Design the part that closes the end of a machine bed's side wall and joins it to a second frame; 200 a year, one for each side. Measure y outward from the machine's middle and z from the floor. Two tubes end on it, both at y 840 to 960: one at z 50 to 130, one at z 250 to 450. The second frame brings M12 bolts, in 16 mm holes that let it be set in line, at y 935, z 360 and 420, and an 8 mm dowel between them at z 390. A bellows frame covers y 808 to 980, z 460 to 610, with M5 screws at y 840 and 980, z 630. Sheet covers lie against z 658 (M5 at y 850 and 950) and y 998 (M5 at z 119 and 579). A chain and a pallet pass inside y 840 below z 460, and inside y 808 above it. The chain's two runs press the frames together with up to 10 kN.

Everything meets in one plane, so this is a flat plate: 12 mm S235, laser-cut and welded over both tube ends.

The thickness comes from the threads. An M12 bolt gets 12 mm of thread, one diameter, without a nut inside the closed tube. The edges are wide enough for M5 threads 10 mm deep, so the covers screw straight into the top and outer edges and need no brackets.

The outline follows the neighbours. It runs from z 50 to 658 and out to y 998, where the covers lie on it. Its inner edge stands at y 840 beside the chain and steps in to 808 above z 460, to back the full width of the bellows frame.

The chain only presses the joint shut, so the bolts clamp and the dowel in its reamed 8 mm hole keeps the frames in line. Welding shifts the plate, so this hole is reamed last, through both frames at once, when they are set in line and bolted. The same plate, turned round, serves the other side.

The model, in build123d:

```python
"""Wall end plate. Closes a side wall at the rear and takes rear frame, portal and bellows; y from the wall's middle, outward."""

import math
from build123d import *

X, Y, Z = Vector(1, 0, 0), Vector(0, 1, 0), Vector(0, 0, 1)
NEAR, FAR = SIDES = (-1, 1)
CUT = Mode.SUBTRACT
PITCH = {4: 0.7, 5: 0.8, 6: 1, 8: 1.25, 10: 1.5, 12: 1.75, 20: 2.5}
LEAD_IN = 0.5
DOWEL_D = 8
HALF_WIDTH = 1000
SHEET = 2
PORTAL_TOP = 660
PORTAL_FOOT = 40
WALL_Y = 900
WALL_IN = 840
SILL_FOOT = 50
END_T = 12
FLANGE_BOLTS = [(935, 360), (935, 420)]
FLANGE_DOWEL = (935, 390)
FOOT_Y = 910
Y_BELLOWS_Y = 894
Y_BELLOWS_W = 172
Y_BELLOWS_Z = (460, 610)
Y_FRAME_SCREWS = [(FOOT_Y + side * 70, 630) for side in SIDES]


def row(count, pitch):
    return [pitch * (k - (count - 1) / 2) for k in range(count)]


def end_plane(x):
    """Sketched in y and z; it faces +x."""
    return Plane.YZ.offset(x)


def rods(points, way, d, length, mode=Mode.ADD):
    with Locations(*[Plane(p, z_dir=way) for p in points]):
        Cylinder(d / 2, length, align=(Align.CENTER, Align.CENTER, Align.MIN), mode=mode)


def cones(points, way, d, length):
    with Locations(*[Plane(p, z_dir=way) for p in points]):
        Cone(d / 2, 0, length, align=(Align.CENTER, Align.CENTER, Align.MIN), mode=CUT)


def drill(points, way, d, depth):
    rods(points, way, d, depth, CUT)


def blind(points, way, d, depth):
    """A hole that ends in the point of a 118 degree drill."""
    drill(points, way, d, depth)
    cones([Vector(p) + way * depth for p in points], way, d, d / 2 / math.tan(math.radians(59)))


def tap(points, way, size, depth):
    """A blind thread, with three pitches of core hole under it."""
    blind(points, way, round(size - PITCH[size] + 0.01, 1), depth + 3 * PITCH[size])
    drill(points, way, size, depth)


def ream(points, way, d, depth):
    """An H7 bore with its lead-in."""
    drill(points, way, d, depth)
    cones(points, way, d + 2 * LEAD_IN, d / 2 + LEAD_IN)


def prism(plane, outline, depth, mode=Mode.ADD, radius=0):
    with BuildSketch(plane) as sketch:
        Polygon(*outline, align=None)
        if radius:
            fillet(sketch.vertices(), radius)
    extrude(sketch.sketch, depth, dir=plane.z_dir, mode=mode)


PORTAL_SCREW_Y = (850, 950)
LEG_SCREW_Z = [(PORTAL_FOOT + PORTAL_TOP - SHEET) / 2 + k for k in row(2, 460)]

edge, top, step = HALF_WIDTH - SHEET, PORTAL_TOP - SHEET, Y_BELLOWS_Y - Y_BELLOWS_W / 2
outline = [(step, top), (edge, top), (edge, SILL_FOOT), (WALL_IN, SILL_FOOT), (WALL_IN, Y_BELLOWS_Z[0]), (step, Y_BELLOWS_Z[0])]
with BuildPart() as part:
    prism(end_plane(-END_T / 2), [(y - WALL_Y, z) for y, z in outline], END_T, radius=3)
    drill([(-END_T / 2, y - WALL_Y, z) for y, z in Y_FRAME_SCREWS], X, 5, END_T)
    drill([(-END_T / 2, y - WALL_Y, z) for y, z in FLANGE_BOLTS], X, 12, END_T)
    ream([(-END_T / 2, FLANGE_DOWEL[0] - WALL_Y, FLANGE_DOWEL[1])], X, DOWEL_D, END_T)
    tap([(0, y - WALL_Y, top) for y in PORTAL_SCREW_Y], -Z, 5, 10)
    tap([(0, edge - WALL_Y, z) for z in LEG_SCREW_Z], -Y, 5, 10)

result = part.part
```
